This block joins a sliding boom to an upright pillar of 31.95 mm. Take the pillar's axis and the upper rod's axis as datums: the 20 mm upper rod passes 46.5 mm beside the pillar in two ball bushings, 32 mm across and 42 mm long; an equal rod 63 mm below it runs in two plain bushes, 23 mm across and 15 mm long. The boom's front block must stop 24 mm ahead of the pillar's axis. Its counterweight's lower part, which begins 33 mm below the upper rod, must stop 26 mm behind that axis, and its upper part comes to 78 mm. The foot rests on a collar 102 mm below the upper rod. Hand-turned M8 screws lock the pillar and the lower rod. The boom's moment reaches 30 N m; 2,000 blocks a year.

Both slides have to carry 30 N m without rocking, so I make both bearings long. The pillar bore runs 123 mm, from 21 mm above the upper rod to the foot, and its ends take 30/0.123 = 244 N. The ball bushings' centres are 56 mm apart and take about 540 N each.

The block is sawn from 6061 profile whose section is the plan view: a 45 mm wide bar with a round boss for the pillar. At this volume the profile saves much milling. The rod bores are then cut through in line, and the block is painted.

Above, the block runs to 76 mm behind the pillar to hold both ball bushings. Below, it is cut back to 26 mm, so the counterweight moves in underneath and stops there. The rod lock enters between the two plain bushes, where the rod is bare. The pillar clamp has 8 mm of boss wall for its thread. Two M4 set screws hold the ball bushings.

CAD program (OpenSCAD, mm):

```openscad
// Cross block.

$fn = 96;

PILLAR_D = 32;
COLLAR_Z = 195;
COLLAR_H = 41;
BOSS_R = 24;
BOOM_Y = -46.5;
ROD_Z = 338;
ROD_GAP = 63;
BLOCK_W = 45;
BLOCK_TOP = 21;
BLOCK_BOTTOM = -82;
STEP_Z = -31;
CROSS_FRONT = -24;
CROSS_STEP = 26;
CROSS_REAR = 76;
CROSS_FOOT = COLLAR_Z + COLLAR_H - ROD_Z;
BUSHING_D = 32;
BUSH_D = 23;
LOCK_X = 4;
CLAMP_Z = -45;
BUSHING_SCREWS = [-13, 69];

half = BLOCK_W / 2;
corner_r = 3;  // upright edges
top_r = 2;     // rim of the top face
eps = 0.01;

// Upright post with a rounded top rim
module post(r) {
    rotate_extrude()
        polygon(concat(
            [[0, BLOCK_BOTTOM], [r, BLOCK_BOTTOM]],
            [for (i = [0:24])
                [r - top_r + top_r * cos(i * 90 / 24),
                 BLOCK_TOP - top_r + top_r * sin(i * 90 / 24)]],
            [[0, BLOCK_TOP]]
        ));
}

// Round cutter that flares out to the top rim of an inner corner
module inner_corner_cutter(r) {
    rotate_extrude()
        polygon(concat(
            [[0, BLOCK_BOTTOM - eps], [r, BLOCK_BOTTOM - eps]],
            [for (i = [0:24])
                [r + top_r - top_r * cos(i * 90 / 24),
                 BLOCK_TOP - top_r + top_r * sin(i * 90 / 24)]],
            [[r + top_r, BLOCK_TOP + eps], [0, BLOCK_TOP + eps]]
        ));
}

module block() {
    // bar along the rods
    hull()
        for (x = [CROSS_FRONT + corner_r, CROSS_REAR - corner_r],
             y = [-half + corner_r, half - corner_r])
            translate([x, y, 0]) post(corner_r);

    // arm around the pillar
    hull() {
        translate([0, -BOOM_Y, 0]) post(BOSS_R);
        for (x = [CROSS_FRONT + corner_r, BOSS_R - corner_r])
            translate([x, -half + corner_r, 0]) post(corner_r);
    }

    // fillet in the inner corner between them
    translate([BOSS_R + corner_r, half + corner_r, 0])
        difference() {
            translate([-8, -8, BLOCK_BOTTOM])
                cube([8, 8, BLOCK_TOP - BLOCK_BOTTOM]);
            inner_corner_cutter(corner_r);
        }
}

module boss() {
    translate([0, -BOOM_Y, CROSS_FOOT])
        cylinder(r = BOSS_R - 0.5, h = BLOCK_BOTTOM - CROSS_FOOT + 1);
}

module step() {
    translate([CROSS_STEP, -30, STEP_Z - 60])
        cube(60);
}

module pillar_bore() {
    translate([0, -BOOM_Y, CROSS_FOOT - eps])
        cylinder(d = PILLAR_D, h = BLOCK_TOP - CROSS_FOOT + 2 * eps);
}

module bushing_screws() {
    for (x = BUSHING_SCREWS)
        translate([x, -half - eps, 0])
            rotate([-90, 0, 0])
                cylinder(d = 4, h = 9 + eps);
}

module lock_screw() {
    translate([LOCK_X, -half - eps, -ROD_GAP])
        rotate([-90, 0, 0])
            cylinder(d = 8, h = 14 + eps);
}

module clamp_screw() {
    translate([0, BOSS_R - BOOM_Y + eps, CLAMP_Z])
        rotate([90, 0, 0])
            cylinder(d = 8, h = 14 + eps);
}

difference() {
    union() {
        block();
        boss();
    }
    step();
    pillar_bore();

    for (bore = [[BUSHING_D, 0], [BUSH_D, -ROD_GAP]])
        translate([CROSS_FRONT - eps, 0, bore[1]])
            rotate([0, 90, 0])
                cylinder(d = bore[0], h = CROSS_REAR - CROSS_FRONT + 2 * eps);

    bushing_screws();
    lock_screw();
    clamp_screw();
}
```
